A gantry's box girder is made in two halves that are joined on site at mid-span. Design the plate that ends each half and meets its twin face to face. The box is 317.5 mm wide and 498.5 mm high outside, with 6.35 mm webs and 7.9 mm flanges, welded all round to this plate. A cable tray runs flat along the top, so nothing may stand above the girder; 740 mm is free beside it. The joint carries 111 kN m of sagging moment. The box is closed by welding and must be able to breathe meanwhile. 48 plates a year.

With nothing allowed above the girder, the bolts go beside it. The plate is 450 mm wide and as high as the box, and twelve 22 mm holes for M20 stand in two columns 390 mm apart, at 80 mm pitch. Each bolt is 36 mm from the web's face, which leaves room for its head and the weld.

If the joint pivots on its top edge, the lowest bolts pull 111 kN m × 449 mm / 969 000 mm² = 51 kN each. Held flat by preloaded bolts, an 80 mm strip of 19 mm plate sees 51 kN × 36 mm / 2 over 4840 mm³, or 190 MPa. Hence S355 and this thickness. If the plate could tilt at the bolts the stress would double and pass yield, so preload matters.

No bolt lies under the bottom flange, whose pull must reach the columns through the webs. A load test has to prove that. The 30 mm hole in the middle vents the box. All holes are laser-cut.

CAD program (build123d, mm):

```python
"""Splice plate."""

from build123d import *

T8 = 7.94
T19 = 19.05
CLEAR = {3: 3.4, 4: 4.5, 5: 5.5, 6: 6.6, 8: 9, 10: 11, 12: 13.5, 16: 17.5, 20: 22}  # ISO 273 medium
WEB_H = 482.6
GIRDER_H = WEB_H + 2 * T8
SPLICE_W, SPLICE_PITCH = 450, (390, 80)
SIDES = (-1, 1)
SPLICE_HOLES = [(side * SPLICE_PITCH[0] / 2, (k - 2.5) * SPLICE_PITCH[1]) for side in SIDES for k in range(6)]
width = SPLICE_W
height = GIRDER_H
thickness = T19
holes = [(CLEAR[20], SPLICE_HOLES), (30, [(0, 0)])]
corner = 0

with BuildPart() as blank:
    with BuildSketch():
        RectangleRounded(width, height, corner) if corner else Rectangle(width, height)
        for diameter, centres in holes:
            with Locations(*centres):
                Circle(diameter / 2, mode=Mode.SUBTRACT)
    extrude(amount=thickness)

result = blank.part
```
